Inside a small percussive digging head, a cam pulls a sprung hammer back. We need the shaft that carries the cam and couples it to a gearmotor. Measure along it from the cam's middle.

- Cam: bore 6 with a 2 mm keyway, from -4 to 4. Loose spacers run out to ±10.
- Two 686 bearings (6 x 13 x 5), from ±10 to ±15; their inner rings are about 8 mm across at the face. Cam, spacers and inner rings must be clamped as one stack, from the end at -15.
- Motor shaft: 4 mm, reaching in from the other side to 20. Its flat lies 1.5 mm off the axis, from 20 to 28. A 5 mm key hole in the casing faces it at 24.
- Room: 11 mm across from 15 to 17, then 22 mm, and 13 mm between screw heads from 27. The motor's plate, with an 8.2 mm hole, begins at 29. The motor's boss begins at 30.

The hammer pulls sideways with 82 N, the motor peaks at 0.6 N m, and it runs at 450 rpm. One a year.

The bearings fix the journal at 6 mm, so I check that it survives there. Take the keyed section as a 4.8 mm round: 82 N × 25 mm / 4 / 10.9 mm³ = 47 MPa. The key sees 0.6 N m / 3 mm / (6 × 0.8 mm) = 42 MPa. C45 is ample for both. The shaft is turned, and its 5.99 mm journal ground. A grinding wheel can't leave a sharp corner where the journal meets the collar at 15: its radius could hold the bearing off the collar, as the inner ring's own corner may be rounded by as little as 0.15 mm. So the journal has a relief 1 mm wide and 0.2 mm deep, from 14 to 15, turned with a nose radius of 0.2 mm at most. At 5.59 mm across, it is still thicker than the keyed section, and the bearing keeps nearly 4 mm of its 5 mm seat.

An 8 mm collar, 1 mm long, backs the bearing at 15 and touches only the inner ring. At the other end the journal stops 0.3 mm short of the stack, so an M3 screw and a washer clamp the rings and the cam.

The motor end is 10 mm across, which passes the 11 mm opening, and stops 1 mm short of the motor's plate. Its 4 mm reamed bore is 8.5 mm deep. An M3 cross thread at 24 puts a set screw on the motor's flat, opposite the key hole.

The model, in build123d:

```python
"""Cam shaft."""

import math
from collections import namedtuple
from build123d import *

SHAFT_PLAY = 0.01
POKER_BACK = 29
CAM_T = 8
CAM_BEARING, CAM_SPACER = (6, 13, 5), 6  # 686
X = Vector(1, 0, 0)
Z = Vector(0, 0, 1)
CUT, STAND = Mode.SUBTRACT, (Align.CENTER, Align.CENTER, Align.MIN)
PITCH = {2: 0.4, 3: 0.5, 4: 0.7, 5: 0.8, 6: 1, 8: 1.25}
LEAD_IN = 0.3
Holes = namedtuple("Holes", "at way d depth kind through sink", defaults=("drill", True, 0))
Turned = namedtuple("Turned", "start outside inside edge", defaults=((), LEAD_IN))


def polar(r, angle):
    return r * math.cos(math.radians(angle)), r * math.sin(math.radians(angle))


def ring(pcd, count, start=0):
    return [polar(pcd / 2, start + 360 * k / count) for k in range(count)]


def on_z(z, points):
    return [(u, v, z) for u, v in points]


def seat(at, axis, x=None):
    """The place at a point with its z along an axis."""
    return Location(Plane(origin=at, z_dir=axis, x_dir=x))


def rod(d, at, way, length, mode=Mode.ADD):
    with Locations(*[seat(p, way) for p in (at if isinstance(at, list) else [at])]):
        Cylinder(d / 2, length, align=STAND, mode=mode)


def cut(*patterns):
    """Makes each pattern of holes in the piece that is being built."""
    for h in patterns:
        rod(h.d, h.at, h.way, h.depth, CUT)
        if h.kind == "tap" and not h.through:
            rod(h.d - PITCH[h.d], h.at, h.way, h.depth + 3 * PITCH[h.d], CUT)
        if mouth := h.sink or (h.d + 2 * LEAD_IN) * (h.kind in ("ream", "bore")):
            with Locations(*[seat(p, h.way) for p in h.at]):
                Cone(mouth / 2, h.d / 2 - 0.1, (mouth - h.d) / 2 + 0.1, align=STAND, mode=CUT)


def contour(shape, inside=False):
    """The (radius, z) corners of a turned piece's outside or inside, with its edges chamfered."""
    steps, way = (shape.inside, -1) if inside else (shape.outside, 1)
    points, z = [], shape.start
    for k, (d, end) in enumerate(steps):
        drop = [way * (d - steps[j][0]) / 2 if 0 <= j < len(steps) else 1 for j in (k - 1, k + 1)]
        first, last = (min(shape.edge, 0.6 * v, 0.4 * (end - z)) if v > 0 and d else 0 for v in drop)
        points += [(d / 2 - way * first, z)] * bool(first) + [(d / 2, z + first), (d / 2, end - last)] + [(d / 2 - way * last, end)] * bool(last)
        z = end
    return points


def half_section(shape):
    """The sketch that is revolved about z: a Turned, or a list of (radius, z) corners."""
    if isinstance(shape, Turned):
        shape = (contour(shape, True) or [(0, shape.start), (0, shape.outside[-1][1])])[::-1] + contour(shape)
    with BuildSketch(Plane.XZ) as sketch:
        Polygon(*shape, align=None)
    return sketch.sketch


def slot(plane, a, b, width):
    with BuildSketch(plane) as sketch:
        SlotCenterPoint(((a[0] + b[0]) / 2, (a[1] + b[1]) / 2), b, width)
    return sketch.sketch


def at_x(x):
    return Plane.YZ.offset(x)


KEY_2 = (2, 8, 1.2, 1)


def keyseats(seats):
    """Keyseats on the +x side of a shaft along z: (key, diameter, z of its middle)."""
    for (w, length, deep, _), d, z in seats:
        extrude(slot(at_x(d / 2 - deep), (0, z - (length - w) / 2), (0, z + (length - w) / 2), w), deep + 0.5, dir=X, mode=CUT)


Gearmotor = namedtuple("Gearmotor", "head can boss shaft length flat taps")
POKER_MOTOR = Gearmotor((24, 33), (22, 33), 8, 4, 12, 1.5, Holes(on_z(0, ring(17, 3, 90)), -Z, 2, 4, "tap"))
CAM_SEAT = CAM_T / 2 + CAM_SPACER + CAM_BEARING[2]
SET_SCREW_X = 24
CAM_JOURNAL, CAM_RELIEF = CAM_BEARING[0] - SHAFT_PLAY, (1, 0.2)  # the relief's width and depth: the grinding wheel runs out in it, short of the collar
CAM_SHAFT = Turned(0.3 - CAM_SEAT, [(CAM_JOURNAL, CAM_SEAT - CAM_RELIEF[0]), (CAM_JOURNAL - 2 * CAM_RELIEF[1], CAM_SEAT), (8, CAM_SEAT + 1), (10, POKER_BACK - 1)], edge=0.2)
CAM_KEYS = [(KEY_2, CAM_BEARING[0], 0)]
CAM_SHAFT_HOLES = [Holes([(0, 0, CAM_SHAFT.start)], Z, 3, 7, "tap", False), Holes([(0, 0, POKER_BACK - 1)], -Z, POKER_MOTOR.shaft, 8.5, "ream", False),
                   Holes([(5, 0, SET_SCREW_X)], -X, 3, 4, "tap")]

with BuildPart() as shaft:
    revolve(half_section(CAM_SHAFT), Axis.Z)
    keyseats(CAM_KEYS)
    cut(*CAM_SHAFT_HOLES)

result = shaft.part
```
